Floor of a patrol robot's electronics bay and roof of its wheel wells. Datum: X forward from midway between the axles, Y left, Z from the ground (mm). Ten a year.

- Chassis top: z=515. Damper mounts below, (±427,±135), 4.5 kN each.
- Battery 176×720 drops centrally into a tub, |y|≤495; hands reach past its ends. Drives, 328×102, drop into boxes inside |x|=96–575, |y|≤104.
- Body's inside corners: (739,250), (677,459), (405,527), (−578,527), (−629,476), (−680,293).
- Side faces y=±500. Tapping screws 4.8: x=±270,±375, z=548; x=−240.5,49.5,339.5, z=618. A moulding's web crosses at x=−500 above z=604.
- M5 posts: (700,±140), (672,±268), (545,±448), (−640,±150), (−628,±340), (−598,±420), (−500,±465).
- M6: (±238,±130), (±121,±460), (461,±460), (−421,±460).
- M3 standoffs: (−516±70,300±40).
- M4: (150,300)±41.5; (315,350)±106.5/±85; (500,290)±66.5; (±195,−340)±86.5/±75; (370,−320)±71.5/±55; (500,−295)±41.5; (592,−295)±34.5; (−360,−305)±62.5; (−155,315)±46.5; (−263,315)±46.5; (−371,285)±41.5; (−524,−183)±91.5/±60; (−488,158)±42.5; (−516,300)+(0,±60)/±62.
- Fans, 60 square: (640,0), (−624,0); M4 at +(25,25), −(25,25). Cable: 28 hole, (655,79).

The deck ties the chassis together and carries nearly everything in the bay, so it is one sheet of 4.76 mm 5052-H32, laser-cut and folded. The damper mounts and chassis walls weld to its underside.

Both sides fold up into lips with their outer faces at y=±500. They stiffen a sheet that has large openings and give the flanks something to screw to. They rise to z=632, but only to 600 behind x=−284, where the moulding's web passes at 604. Beyond the lips the flat sheet narrows to y=±484, inside the bend, so each lip ends cleanly.

The battery's mouth is 182 × 940 mm: 3 mm beside the battery and 110 mm for a hand at each end. Two openings of 452 × 180 mm admit the drives and leave a rim inside the boxes' walls.

Holes for the M5 and the tapping screws are 6 mm, to take up scatter in the mouldings. M6 points get self-clinching nuts, because their undersides are hard to reach. Box feet screw into M4 threads in the sheet.

The model, in build123d:

```python
"""Deck. Roof of the wheel wells and floor of the electronics bay, with a lip along each side."""

import math
from build123d import *

SHEET = 4.76
SHEET_R = 6
DECK_Z = 515
DECK_TOP = DECK_Z + SHEET
DECK_Y, DECK_LIP_Z, DECK_LIP_LOW = 500, 632, 600
DECK_PLAN = [(724, 0), (724, 245, 20), (674, 425, 20), (480, 484, 40), (396, 484), (396, 510), (-560, 510), (-560, 484), (-596, 484, 10), (-622, 460, 10), (-667, 290, 20), (-667, 0)]
TUB_MOUTH_Y = 470
BATTERY = (176, 720, 245)
BRIDGE_BOLTS = [(x, y) for x in (-238, 238) for y in (-130, 130)]
BOW_FOOT = 33
BOW_LEG = (440, 480)
MAST_BOW, HOOD_BOW, REAR_BOW = (100, 80), (440, 50), (400, 55)  # distance from the mast, and depth
CLINCH = {4: (5.4, 7.9, 2), 5: (6.4, 8.7, 2), 6: (8.7, 11, 4)}
STANDOFF_HOLE = 4.2
CLINCH_HOLE = CLINCH[6][0]
BELT_Z0 = 598
BELT_Z1 = 638
TAPER_X = 405
RAIL_END_X = -304
GAP = 2  # between the ends of panels, which grow in the sun
TRIM_BOSSES = [(80, 300), (270, 548), (375, 548)]
RAIL_HOLES = (-290, 0, 290)
NOSE_POSTS = [((700, y), 0, 525, 565) for y in (-140, 140)]  # place, heading of its web, web from and to
BROW_POSTS = [((672, 268), 0, 545, 600), ((545, 448), 76, 562, 605)]
TAIL_POSTS = [((-640, y), 180, 624, 636) for y in (-150, 150)]
CAP_POSTS = [((-628, 340), 165, 568, 610), ((-598, 420), 165, 570, 610), ((-500, 465), 90, 604, 636)]
SOCKET_AT = (655, 262)  # charging socket on the left bumper mount
UNIT_Y, SERVICE_Y = 250, 108  # the outer rows; what stands under the roof hatch
UNITS = {
    "Router": ([(150, UNIT_Y)], (70, 100, 32), 3),
    "Computer": ([(315, UNIT_Y)], (200, 200, 80), 11),
    "Network switch": ([(500, UNIT_Y)], (120, 80, 36), 7),
    "Drive controller": ([(195, -UNIT_Y), (-195, -UNIT_Y)], (160, 180, 44), 8),
    "Steering controller": ([(370, -UNIT_Y)], (130, 140, 40), 7),
    "Navigation receiver": ([(500, -UNIT_Y)], (70, 90, 32), 3),
    "Radio stop receiver": ([(592, -UNIT_Y)], (56, 90, 32), 1),
    "Safety relay": ([(-360, -UNIT_Y)], (112, 110, 45), 7),
    "Converter 24 V": ([(-155, UNIT_Y)], (80, 130, 42), 3),
    "Converter 12 V": ([(-263, UNIT_Y)], (80, 130, 42), 3),
    "Contactor": ([(-371, UNIT_Y)], (70, 70, 72), 3),
    "Fuse box": ([(-524, -SERVICE_Y)], (170, 150, 60), 9),
    "Brake release unit": ([(-488, SERVICE_Y)], (72, 100, 60), 4),
}
UNIT_FOOT = 12
BOARD, BOARD_AT, BOARD_INSET = (150, 90, 1.6), (-516, 300), 5
CASE_EARS = [(x, y) for x in (-60, 0, 60) for y in (-62, 62)]
FANS, FAN, FAN_PITCH = [(640, 0), (-624, 0)], (60, 25), 50  # in at the nose, out at the tail
DECK_CABLE_D, DECK_CABLE_AT = 28, (SOCKET_AT[0], 79)
CLEAR = {3: 3.4, 4: 4.5, 5: 5.5, 6: 6.6, 8: 9, 10: 11, 12: 13}
DOWN = (Align.CENTER, Align.CENTER, Align.MAX)
TOP, SIDE, END = Plane.XY, Plane.XZ, Plane.YZ
CUT, COMMON = Mode.SUBTRACT, Mode.INTERSECT
Y = Vector(0, 1, 0)
Z = Vector(0, 0, 1)
FAR = 1500


def square_of(a, b=None):
    return [(i * a, j * (b or a)) for i in (-1, 1) for j in (-1, 1)]


def both(half, across=1):
    """A half outline and its mirror image; across is the coordinate that changes sign."""
    side = [p for p in half if p[across]]
    return side + [tuple(-v if k == across else v for k, v in enumerate(p)) for p in reversed(side)]


def at(point, normal=Z):
    """A place on a face, with its Z along the outward normal."""
    return Plane(origin=point, z_dir=normal).location


def outline(points, plane=TOP):
    """A closed sketch through (u, v) corners; a third number rounds that corner."""
    with BuildSketch(plane) as sketch:
        Polygon(*[p[:2] for p in points], align=None)
        for u, v, radius in (p for p in points if len(p) > 2):
            fillet(sketch.vertices().sort_by_distance((u, v, 0))[0], radius)
    return sketch.sketch


def prism(points, plane, start=-FAR, end=FAR):
    """An outline drawn on TOP, SIDE or END and run from start to end along Z, Y or X."""
    way = -plane.z_dir if plane is SIDE else plane.z_dir
    with BuildPart() as part:
        extrude(outline(points, Plane(way * start, plane.x_dir, plane.z_dir)), end - start, dir=way)
    return part.part


def shifted(line, distance, closed=False):
    """The corners of a line that runs parallel, to its left."""
    points, out = [Vector(*p[:2]) for p in line], []
    for k, p in enumerate(points):
        before = p - points[k - 1] if k or closed else points[1] - p
        after = points[(k + 1) % len(points)] - p if k < len(points) - 1 or closed else before
        a, b = Z.cross(before.normalized()), Z.cross(after.normalized())
        q = p + (a + b) * (distance / (1 + a.dot(b)))
        out.append((q.X, q.Y, before.cross(after).Z))
    return out


def strip(line, thickness, radius):
    """The section of a sheet that lies to the left of a line and is bent at its corners with that inside radius."""
    def rounded(distance, inner):
        corners = shifted(line, distance)
        return [(u, v, radius + thickness * (turn * inner < 0)) if abs(turn) > 1e-9 else (u, v) for u, v, turn in corners]
    return rounded(0, -1) + rounded(thickness, 1)[::-1]


def holes(diameter, depth, places):
    with Locations(*places):
        Cylinder(diameter / 2, depth, align=DOWN, mode=CUT)


def block(x0, x1, y0, y1, z0, z1, mode=Mode.ADD):
    with Locations((x0, y0, z0)):
        Box(x1 - x0, y1 - y0, z1 - z0, align=Align.MIN, mode=mode)


SIDE_HOLES = [(end * x, z) for end in (1, -1) for x, z in TRIM_BOSSES]
RAIL_L, RAIL_H = TAPER_X - GAP - RAIL_END_X, BELT_Z1 - BELT_Z0
RAIL_X, RAIL_Z = RAIL_END_X + RAIL_L / 2, BELT_Z0 + RAIL_H / 2


def either_side(places):
    return [(x, side * y) for x, y in places for side in (1, -1)]


POST_HOLES = [p[0] for p in NOSE_POSTS + TAIL_POSTS] + either_side([p[0] for p in BROW_POSTS + CAP_POSTS])
BOARD_HOLES = square_of(BOARD[0] / 2 - BOARD_INSET, BOARD[1] / 2 - BOARD_INSET)
UNIT_PLACES = {name: [Pos(x, y + math.copysign(size[1] / 2, y), DECK_TOP) * Rot(0, 0, 180 * (y > 0)) for x, y in spots] for name, (spots, size, _) in UNITS.items()}


def feet(size):
    """Screw holes in the two feet of a box: one each, or two each in a deep box."""
    reach = size[0] / 2 + UNIT_FOOT / 2 + 0.5
    return square_of(reach, size[1] / 2 - 15) if size[1] >= 140 else [(-reach, 0), (reach, 0)]


UNIT_FEET = [place * Pos(*p) for name, places in UNIT_PLACES.items() for place in places for p in feet(UNITS[name][1])]
CASE_PLACE = Pos(*BOARD_AT, DECK_TOP)
CASE_FEET = [CASE_PLACE * Pos(*p) for p in CASE_EARS]
FAN_FEET = [Pos(x + u, y + v, DECK_TOP) for x, y in FANS for u, v in square_of(FAN_PITCH / 2)[::3]]
LIP_HOLES = [(x, z) for x, z in SIDE_HOLES if z > DECK_Z] + [(RAIL_X + x, RAIL_Z) for x in RAIL_HOLES]
BOW_BOLT = (BOW_FOOT - 12, sum(BOW_LEG) / 2)
BOW_BOLTS = either_side([(end * (bow[0] + BOW_BOLT[0]), BOW_BOLT[1]) for bow, end in ((MAST_BOW, 1), (MAST_BOW, -1), (HOOD_BOW, 1), (REAR_BOW, -1))])


def cross_holes(diameter, spots, y, depth):
    holes(diameter, depth, [at((x, side * y, z), Y * side) for x, z in spots for side in (1, -1)])


with BuildPart() as part:
    add(prism(strip([(-DECK_Y, DECK_LIP_Z), (-DECK_Y, DECK_Z), (DECK_Y, DECK_Z), (DECK_Y, DECK_LIP_Z)], SHEET, SHEET_R), END))
    add(prism(both(DECK_PLAN), TOP), mode=COMMON)
    block(-FAR, RAIL_END_X + 20, -FAR, FAR, DECK_LIP_LOW, FAR, CUT)
    with BuildSketch(TOP.offset(DECK_Z)):
        RectangleRounded(BATTERY[0] + 6, 2 * TUB_MOUTH_Y, 8)
        with Locations((-338, 0), (338, 0)):
            RectangleRounded(452, 180, 15)
        with Locations(*FANS):
            Circle(FAN[0] / 2 - 3)
        with Locations(DECK_CABLE_AT):
            Circle(DECK_CABLE_D / 2)
    extrude(amount=SHEET, mode=CUT)
    holes(CLEAR[5] + 0.5, SHEET, [(*p, DECK_TOP) for p in POST_HOLES])
    holes(CLINCH_HOLE, SHEET, [(*p, DECK_TOP) for p in BRIDGE_BOLTS + BOW_BOLTS])
    holes(STANDOFF_HOLE, SHEET, [(BOARD_AT[0] + x, BOARD_AT[1] + y, DECK_TOP) for x, y in BOARD_HOLES])
    holes(4, SHEET, UNIT_FEET + FAN_FEET + CASE_FEET)
    cross_holes(CLEAR[5] + 0.5, LIP_HOLES, DECK_Y, SHEET)

result = part.part
```
